We need the top cover of a pool cleaner. It hides the pump's outlet duct and a power lead, and the 9 kg robot rests on it when turned over for emptying.

Datum: floor level, on the robot's middle; x across, y along travel, z up.

- Side plates meet it at x = ±151.5, from z = 83.5 upward, on an arch of 189 mm radius about z = 52. The seams lean inward by 0.6°.
- The body's deck is at z = 213. Four 4.2 mm thread-forming screws come up through it at x = ±128, y = ±58 and reach 12.5 mm above it.
- The outlet grille is 101 mm across, with a 3 mm rim and its top at z = 263. It is screwed to the duct, not to this cover.
- The lead loops up to z = 248 at x = −78, y = 26.

It sees chlorinated water and full sun. 6,000 a year.

Sun and pool water point to ASA, injection moulded with a 3.5 mm wall. The cover is an arch, open below and at both sides, so it leaves the mould in one straight pull. The seams' 0.6° lean serves as draft.

The shell swells up to 28 mm above the side plates' arch. That gives a nearly flat top at the grille's height and room for the lead's loop. Raised panels and a ledge at z = 131 are the same at front and rear.

The grille drops into a recess 101.8 mm across, which leaves 0.4 mm all round. A ledge about 1.5 mm wide lies under its rim, so the screwed-down grille also holds the dome's middle.

Four 8.2 mm bosses run from the roof down to the deck. They take the screws from inside, so none shows. They also help to carry the robot's 88 N into the deck when it lies upside down.

The model, in CadQuery:

```python
"""Dome."""

import math
import cadquery as cq

WALL = 3.5  # dome and side plates
DRAFT = 0.6  # degrees
ARCH_Z, ARCH_R = 52, 189  # the circle on which dome and side plates meet
SEAM_X, SKIRT_Z = 151.5, 83.5  # the dome's lower corner
DOME_SWELL = {0: 22.5, 8: 24.5, 16: 28, 24: 27.5, 32: 22.5, 42: 15.5, 53: 9, 65: 3.6, 75: 1.7, 84: 1.2}  # degrees from the top: height above the arch
DOME_ROWS = {0: 1, 19: 1, 38: 1, 57: 0.99, 76: 0.96, 95: 0.86, 114: 0.66, 133: 0.36, 152: 0}  # x: share of that swell
PANEL_RISE = {0: 3.6, 8: 3.6, 16: 3.6, 24: 3.6, 32: 3.6, 42: 3.6, 53: 3.2, 65: 1.6, 75: 1.2, 84: 1}  # the raised panel at each end
PANEL_EDGE = [(0, 221), (30, 219.5), (60, 212.5), (92, 197), (122, 181), (154, 171)]  # x, z of its upper edge, where that starts to fall
PANEL_Y, PANEL_FALL = 110, 32  # from there outward, in degrees
STEP_Z = 131  # the ledge under the panel
GRILLE_D = 101
GRILLE_Z = 263
GRILLE_T = 3
DOME_SCREWS = [(x, y) for x in (-128, 128) for y in (-58, 58)]
DECK_Z = 213


def slope(degrees):
    return math.tan(math.radians(degrees))


def polar(r, degrees):
    return r * math.cos(math.radians(degrees)), r * math.sin(math.radians(degrees))


def mirrored(rows):
    """A table of the half x >= 0, continued to the other side."""
    return [(-a, b) for a, b in reversed(list(rows)) if a] + list(rows)


def both_ends(part):
    """The part at the front, and again at the back."""
    return part.add(part.rotate((0, 0, 0), (0, 0, 1), 180))


def boss(d, z0, z1, at=(0, 0), draft=DRAFT):
    """A boss or core pin, d across at z0, that narrows toward z1 (widens, if draft is negative)."""
    length = abs(z1 - z0)
    cone = cq.Solid.makeCone(d / 2, d / 2 - length * slope(draft), length, cq.Vector(*at, z0), cq.Vector(0, 0, z1 - z0))
    return cq.Workplane(obj=cone)


def pilot(d, at, mouth, floor, share=0.82):
    """The cored hole, share x d across, with its lead-in, for a thread-forming screw of diameter d."""
    depth, r = floor - mouth, share * d / 2
    return (
        cq.Workplane("XZ", origin=(*at, mouth))
        .polyline([(0, -0.1), (0.53 * d, -0.1), (r, 0.5), (r - depth * slope(DRAFT), depth), (0, depth)])
        .close()
        .revolve(360, (0, 0, 0), (0, 1, 0))
    )


def seam_x(z):
    return SEAM_X - (z - SKIRT_Z) * slope(DRAFT)


def dome_skin(inset=0.0, raised=False):
    """The solid under the dome's surface, or under the surface of its raised panels."""
    sections = []
    for x, share in mirrored(DOME_ROWS.items()):
        angles = [a for a, _ in mirrored(DOME_SWELL.items())]
        radii = [ARCH_R + share * DOME_SWELL[abs(a)] + raised * PANEL_RISE[abs(a)] * (0.25 + 0.75 * share) - inset for a in angles]
        points = [cq.Vector(x, 0, ARCH_Z) + cq.Vector(0, *polar(r, 90 - a)) for a, r in zip(angles, radii)]
        arch = cq.Edge.makeSpline(points, parameters=[a - angles[0] for a in angles])
        sections.append(cq.Wire.assembleEdges([arch, cq.Edge.makeLine(points[-1], points[0])]))
    return cq.Solid.makeLoft(sections)


def dome_step(inset, floor):
    """What lies in front of the nearly upright step under the front panel, down to floor."""
    sections = []
    for x, share in mirrored(DOME_ROWS.items()):
        y = math.sqrt((ARCH_R + share * DOME_SWELL[65] - inset) ** 2 - (STEP_Z - ARCH_Z) ** 2) - 0.9 * (inset == 0)
        corners = [(-y - (STEP_Z - floor) * slope(2), floor), (-y + 25 * slope(2), STEP_Z + 25), (-y - 30, STEP_Z + 25), (-y - 30, floor - 8)]
        sections.append(cq.Wire.makePolygon([cq.Vector(1.03 * x, *c) for c in corners], close=True))
    return cq.Workplane(obj=cq.Solid.makeLoft(sections))


def dome_panel(inset):
    """The bell-shaped panel on the front; its upper edge falls outward."""
    edge = [(x, z - inset * (1.2 + 0.3 * (40 < abs(x) < 110))) for x, z in mirrored(PANEL_EDGE)]
    outline = (
        cq.Workplane("XZ", origin=(0, -PANEL_Y, 0))
        .spline(edge)
        .lineTo(edge[-1][0], 110)
        .lineTo(edge[0][0], 110)
        .close()
        .val()
    )
    bell = cq.Solid.extrudeLinear(outline, [], cq.Vector(0, -95, -95 * slope(PANEL_FALL)))
    bottom = STEP_Z - 3 if inset else STEP_Z + 0.7
    above = cq.Workplane(origin=(0, 0, bottom)).box(500, 500, 200, centered=(True, True, False))
    panel = cq.Workplane(obj=bell).intersect(above).intersect(dome_skin(inset, True))
    if inset:
        panel = panel.cut(dome_step(inset, STEP_Z - 20))
    return panel


def dome_blank():
    """What is kept between the two seams, above the skirt's edge."""
    top = GRILLE_Z + 10
    return (
        cq.Workplane("XZ")
        .polyline([(-SEAM_X, SKIRT_Z), (SEAM_X, SKIRT_Z), (seam_x(top), top), (-seam_x(top), top)])
        .close()
        .extrude(220, both=True)
    )


seat = GRILLE_Z - GRILLE_T
inside = dome_skin(WALL)
dome = (
    cq.Workplane(obj=dome_skin())
    .union(both_ends(dome_panel(0)))
    .cut(both_ends(dome_step(0, STEP_Z)))
    .intersect(dome_blank())
    .cut(inside)
    .cut(both_ends(dome_panel(WALL)))
    .union(boss(GRILLE_D + 5, seat + 1.4, seat - 2.6))  # seat of the grille
    .cut(boss(GRILLE_D + 0.8, seat, GRILLE_Z + 5, draft=-1))
    .cut(boss(GRILLE_D - 2.4, seat - 4, seat + 1, draft=-1))
)
boss_limit = dome_skin(WALL / 2)
for at in DOME_SCREWS:
    upright = cq.Edge.makeLine(cq.Vector(*at, 0), cq.Vector(*at, GRILLE_Z + 50))
    roof = max(v.Z for v in upright.intersect(inside).Vertices())
    dome = dome.union(boss(8.2, DECK_Z, GRILLE_Z, at, -DRAFT).intersect(boss_limit))
    dome = dome.cut(pilot(4.2, at, DECK_Z, roof - 0.5))

result = dome
```
